Pressing this part starts a measurement on an outdoor instrument, often with a gloved thumb. Datum: upper face of the circuit board, on the button's axis.

- It slides in an ABS sleeve of the case, from z 4.2 to z 15.5. The bore is 18.5 mm at the bottom and 18.3 mm at the top.
- Below is a silicone mat, its top at z 1.2, with a dome 8 mm across whose top is at z 6. The dome closes its contact after sinking 1.0 mm and pushes back with about 2 to 3 N.
- No rattle at rest, and no falling out when the case is turned over.
- A push of up to 50 N, even on the edge, must neither jam it nor crush the dome's contact.
- It should stand about 3 mm above the sleeve.
- Dripping water, −10 to 40 °C. 5,000 a year.

An off-centre push is what jams a short, wide button. Acetal slides well on ABS, and injection moulding gives the close fit. The cap is 18 mm across at the top and tapers like the bore, so the play is about 0.25 mm along the whole 11.3 mm of guide.

A push F at the edge, 9 mm off centre, gives side forces of 9 / 11.3 = 0.8 F at each end of the guide. It would jam only at a friction coefficient above 1 / 1.6 = 0.6, well above acetal on ABS.

A 21 mm flange under the sleeve keeps the button in. A hollow central post presses the dome by 0.1 mm at rest, which stops rattle. The contact closes after 0.9 mm. At 1.8 mm the flange lands on the mat and takes a hard push past the dome. The cap is hollow, with 1.6 mm walls that mould evenly.

The model, in FreeCAD:

```python
"""Test button. z = 0 is the flange's underside, at rest 3 mm above the circuit board's upper face."""

import FreeCAD as App
import Part
from FreeCAD import Vector
from math import radians, tan

WALL = 2.5
RIB_DRAFT = 0.5
TOP = 92
DECK = TOP - 11  # the deck's upper face, below the case's rim
UNDER = DECK - WALL
BOARD = UNDER - 9  # the main board's upper face
KEY_TRAVEL = 1
MAT = (128, 18, 1.2)
BUTTON_D = 18
BUTTON_FLANGE = 21
BUTTON_WALL = 1.6
FLANGE_T = 1.2
DOME_D = 8
DOME_H = 6
DOME_PRELOAD = 0.1
BUTTON_Z = BOARD + MAT[2] + KEY_TRAVEL + 0.8  # a hard push squashes the dome until the flange lands on the mat
GUARD_H = 4
BUTTON_H = DECK + GUARD_H + 3 - BUTTON_Z


def cone(d, height, z=0, angle=RIB_DRAFT):
    """A round boss or cored hole with draft, d across at its narrow top."""
    return Part.makeCone(d / 2 + height * tan(radians(angle)), d / 2, height, Vector(0, 0, z))


button = cone(BUTTON_D, BUTTON_H)
top_edges = [e for e in button.Edges if e.BoundBox.ZMin > BUTTON_H - 0.1]
button = button.makeFillet(2, top_edges)
button = button.fuse(Part.makeCylinder(BUTTON_FLANGE / 2, FLANGE_T)).removeSplitter()
button = button.cut(cone(BUTTON_D - 2 * BUTTON_WALL, BUTTON_H - BUTTON_WALL))

# A hollow post stands on the keypad's dome, which it presses a little at rest
foot = BOARD + DOME_H - DOME_PRELOAD - BUTTON_Z
post = BUTTON_H - BUTTON_WALL - foot
post_r = (DOME_D - 1) / 2
button = button.fuse(
    Part.makeCone(post_r, post_r + post * tan(radians(RIB_DRAFT)), post, Vector(0, 0, foot))
)
button = button.cut(cone(DOME_D - 3.4, post, z=foot)).removeSplitter()

result = button
Part.show(result)
```
